A steering pinion hangs on the downward end of a motor shaft and must be held up against the shaft's shoulder.

1. The pinion's lower face has a recess 27 mm across and 10 mm deep. In its floor opens the 20 mm bore, with a 6 mm keyway that reaches 12.8 mm from the centre.
2. The shaft ends 0.5 mm above the recess floor and has an M6 thread in its end.
3. An M6 cap screw, with a head 10 mm across and 6 mm high, pulls with up to 4 kN. Its head must not stand out of the recess.
4. The part links screw and pinion.
5. 300 a year.

The screw has to pull on the pinion, not on the shaft, so the part must bridge the 20 mm bore. A large standard M6 washer is only 18 mm across and would vanish into it. I make a disc of 26 mm, which drops into the 27 mm recess and bears on a ring 3 mm wide. The hole is 6.6 mm.

Thickness follows from bending across the bore. At 4 kN, half the force acts on a lever of about 4.7 mm against 29 mm³, which gives some 320 MPa at 3 mm. S355 just holds that; 2 mm would see more than twice as much. With the 6 mm head the stack is 9 mm high, 1 mm inside the recess.

It is laser-cut from sheet, tumbled to take off the burr, and zinc-plated.

CAD program (build123d, mm):

```python
"""Pinion washer."""

from build123d import *

CLEAR = {4: 4.5, 5: 5.5, 6: 6.6, 8: 9, 10: 11}  # ISO 273 clearance holes
END_WASHER = (26, CLEAR[6], 3)


def outline(corners):
    """A closed sketch through corners (u, v) or (u, v, radius)."""
    area = sum(a[0] * b[1] - a[1] * b[0] for a, b in zip(corners, [*corners[1:], corners[0]]))
    with BuildSketch() as sketch:
        Polygon(*[c[:2] for c in corners][::1 if area > 0 else -1], align=None)
        for corner in corners:
            if len(corner) > 2 and corner[2]:
                fillet(sketch.vertices().sort_by_distance((*corner[:2], 0))[0], corner[2])
    return sketch.sketch


def steps(rows, bore=0):
    """The half section of a round piece from rows (diameter, from, to), to revolve about z."""
    outer = [p for d, a, b in rows for p in ((d / 2, a), (d / 2, b))]
    return Plane.XZ * outline([(bore / 2, rows[0][1]), *outer, (bore / 2, rows[-1][2])])


def sleeve(d, bore, length):
    with BuildPart() as ring:
        revolve(steps([(d, 0, length)], bore), Axis.Z)
    return ring.part


result = sleeve(*END_WASHER)
```
